An input board with 208 V on it stands over the bare floor of an earthed steel channel. Should a loose strand or a long solder tail get under the board, it must not reach the steel. Please design the insulation for the floor.

With x from the cord end and y from the centreline, the board covers x 78 to 320 and y ±21.5, and its underside is 10.8 mm above the floor. The floor is flat for 43.2 mm between its bends. Six round standoffs, 4.2 mm in diameter, are already in place at x/y 97/-15, 97/11, 245/-15, 245/15, 314/-15 and 314/15. Earth studs stand nearer the cord end, with their lugs reaching x 70. Air inside can pass 60 °C. We build 4,000 units a year.

The floor needs a skin rather than a moulded tray, so I use flame-retardant polycarbonate film, 0.5 mm thick, with adhesive on its back. It needs no fasteners, and it takes little of the 10.8 mm under the board.

It covers the same 242 × 43 mm as the board. That is also as wide as it can usefully be, because the flat floor ends 0.1 mm beyond each edge and film on a bend would lift.

Six 4.6 mm holes drop over the standoffs with 0.2 mm to spare all round, and they locate the film while it is pressed down. A steel-rule die cuts the outline and holes in one stroke. At least 3.7 mm of film is left between any hole and the edge, so the strips don't tear. The corners are rounded to 2 mm.

The model, in FreeCAD:

```python
"""Liner."""

import FreeCAD as App
import Part
from FreeCAD import Vector

INPUT_X = (78, 320)
INPUT_W = 43
INPUT_POSTS = [(97, -15), (97, 11), (245, -15), (245, 15), (314, -15), (314, 15)]
LINER_T, LINER_R, LINER_HOLE = 0.5, 2, 4.6

liner = Part.makeBox(
    INPUT_X[1] - INPUT_X[0], INPUT_W, LINER_T, Vector(INPUT_X[0], -INPUT_W / 2, 0)
)
corners = [
    e for e in liner.Edges
    if abs(e.Vertexes[0].Z - e.Vertexes[-1].Z) > LINER_T / 2
]
liner = liner.makeFillet(LINER_R, corners)
posts = [Part.makeCylinder(LINER_HOLE / 2, LINER_T, Vector(x, y, 0)) for x, y in INPUT_POSTS]

result = liner.cut(posts)
Part.show(result)
```
